In a small parallel gripper one pinion moves two jaws. You design the toothed piece that carries one jaw. Datum: the pinion's axis is x = 0; z = 0 is the top of two rail carriages; y = 0 is the jaw's gripping face, and the jaw opens toward +y.

Pinion: module 1, 18 teeth, 20°, from z = −5 to 4. Seen from your part it rolls from y = 0 to −25. Carriages: 17 mm wide, centred on x = 19.5 at y = −0.9 and −24.1, each with four M2 threads on a 12 × 8 mm pattern. A cover lies from z = 7.5 to 10, with a slot 8.5 mm wide and 43 mm long over x = 19.5, whose ends stop your part at both ends of its 25 mm travel. The jaw sits above it: its underside is at z = 11, with a groove 7.58 mm wide and 2 mm deep, and M4 screws at y = ±4.5. Side wall at x = 28.5.

Each jaw grips with up to 133 N, which twists your part by 15.5 N m about z. 6,000 a year.

Teeth and jaw mount are one piece, so no joint lies between them to work loose under 15.5 N m. It is milled from 42CrMo4, and the teeth are cut afterwards. The teeth are 5.5 mm wide; 133 N stresses them to roughly 60 MPa.

A 4 mm plate lies on both carriages with eight M2 screws. Under the teeth a shoulder reaches 1.5 mm down and bears against the carriages' sides. It sets the mesh without adjustment, and the tooth gaps are 0.06 mm wide of nominal so the pinion never binds. Thirteen gaps cover the 25 mm of rolling with some to spare at each end.

A post, 7.5 × 18 mm, rises through the cover's slot to z = 13. Its last 2 mm stand in the jaw's groove, so the flanks take the twist and not just the screws. Two M4 threads, 7 mm deep, hold the jaw down.

The part in build123d (millimetres):

```python
"""Rack. Lies on its two carriages at z = 0; the post that carries the jaw stands at y = 0."""

from math import radians, sin, tan
from build123d import *

THREADS = {2: (0.4, 2.4, 3.8, 1.5), 3: (0.5, 3.4, 5.5, 2.5), 4: (0.7, 4.5, 7, 3), 5: (0.8, 5.5, 8.5, 4), 6: (1, 6.6, 10, 5), 8: (1.25, 8.5, 13, 6), 10: (1, 11, 16, 8), 16: (1.5, 17, 24, 14)}
RAIL_BED = 100  # from the gripper's mounting face, as is the jaw's underside; the part's z = 0 lies at RACK_Z
RAIL_X = 19.5
CARRIAGE = (17, 22.5, 8)
CARRIAGE_Y = (-24.1, -0.9)  # from the rack's post
CARRIAGE_HOLES = (12, 8)
TOOTH = 1
PINION_TEETH = 18
BACKLASH = 0.06
RACK = (-30.5, 9, 4)  # its ends from the post, thick
RACK_SHOULDER = 1.5  # under the teeth: it lies against both carriages and so sets the mesh
POST = (RAIL_X, 7.5, 18)  # x, size in x and y; its middle lies on the jaw's gripping face
POST_THREAD = (4, 7)
POST_KEY = 2  # the post stands so deep in a groove of the jaw, which takes the twist
JAW_OPEN = 2  # the jaw's travel from shut at which a pinion tooth points straight into a gap; it places the gaps
JAW = (119, 7, 16)  # underside, thick, wide
RACK_Z = RAIL_BED + CARRIAGE[2]
POST_TOP = JAW[0] + POST_KEY - RACK_Z
PITCH_R = TOOTH * PINION_TEETH / 2


def corners(points):
    """Start, middle and end of each corner. A third value cuts it: a chamfer if positive, a radius if negative."""
    found = []
    for before, here, after in zip([points[-1], *points[:-1]], points, [*points[1:], points[0]]):
        at, size = Vector(*here[:2]), here[2] if len(here) > 2 else 0
        back, on = (Vector(*before[:2]) - at).normalized(), (Vector(*after[:2]) - at).normalized()
        half = radians(back.get_angle(on)) / 2
        leg = size if size >= 0 else -size / tan(half)
        found.append((at + back * leg, at + (back + on).normalized() * (size - size / sin(half)) if size < 0 else None, at + on * leg))
    return found


def outline(points, plane=Plane.XY):
    turns = corners(list(points))
    with BuildSketch(plane) as sketch:
        with BuildLine():
            for (start, middle, end), following in zip(turns, turns[1:] + turns[:1]):
                if middle is not None:
                    ThreePointArc(start, middle, end)
                elif start != end:
                    Line(start, end)
                if end != following[0]:
                    Line(end, following[0])
        make_face()
    return sketch.sketch


def section(points):
    """Half section of a round piece, as (radius, z)."""
    return outline(points, Plane.XZ)


def turned(points):
    with BuildPart() as piece:
        revolve(section(points), Axis.Z)
    return piece.part


def lean(length, degrees):
    return length * tan(radians(degrees))


def tap_drill(d, depth):
    """Diameter and full depth of the drilled hole under a blind thread."""
    return d - THREADS[d][0], depth + 2 * THREADS[d][0]


def tapped(d, depth):
    """A blind thread with its drilled hole, from z = 0 downward."""
    core, deep = tap_drill(d, depth)
    return turned([(0, 0), (0, -deep - lean(core / 2, 20)), (core / 2, -deep), (core / 2, -depth), (d / 2, -depth), (d / 2, 0)])


RACK_PITCH = radians(180) * TOOTH
RACK_GAPS = [k * RACK_PITCH - JAW_OPEN for k in range(-9, 4)]
CARRIAGE_PATTERN = [(a * CARRIAGE_HOLES[0] / 2, b * CARRIAGE_HOLES[1] / 2) for a in (-1, 1) for b in (-1, 1)]
CARRIAGE_SCREWS = [(RAIL_X + x, middle + y) for middle in CARRIAGE_Y for x, y in CARRIAGE_PATTERN]
POST_SCREWS = [(POST[0], side * POST[2] / 4) for side in (-1, 1)]


def rack_outline():
    return outline([(PITCH_R - TOOTH, RACK[0]), (RAIL_X + CARRIAGE[0] / 2, RACK[0], -2), (RAIL_X + CARRIAGE[0] / 2, RACK[1], -2), (PITCH_R - TOOTH, RACK[1])])


def post_outline():
    with BuildSketch() as post:
        with Locations((POST[0], 0)):
            RectangleRounded(POST[1], POST[2], 3)
    return post.sketch


half, shoulder = RACK_PITCH / 4 + BACKLASH / 2, RAIL_X - CARRIAGE[0] / 2
wide, narrow = half + lean(TOOTH, 20), half - lean(1.25 * TOOTH, 20)
with BuildPart() as rack:
    extrude(rack_outline(), RACK[2])
    extrude(outline([(PITCH_R - TOOTH, RACK[0]), (shoulder, RACK[0]), (shoulder, RACK[1]), (PITCH_R - TOOTH, RACK[1])]), -RACK_SHOULDER)
    extrude(post_outline(), POST_TOP)
    for y in RACK_GAPS:
        extrude(outline([(PITCH_R - TOOTH, y - wide), (PITCH_R + 1.25 * TOOTH, y - narrow), (PITCH_R + 1.25 * TOOTH, y + narrow), (PITCH_R - TOOTH, y + wide)]), RACK[2], both=True, mode=Mode.SUBTRACT)
    with Locations(*CARRIAGE_SCREWS):
        Hole(THREADS[2][1] / 2)
    with Locations(*(Pos(x, y, POST_TOP) for x, y in POST_SCREWS)):
        add(tapped(*POST_THREAD), mode=Mode.SUBTRACT)

result = rack.part
```
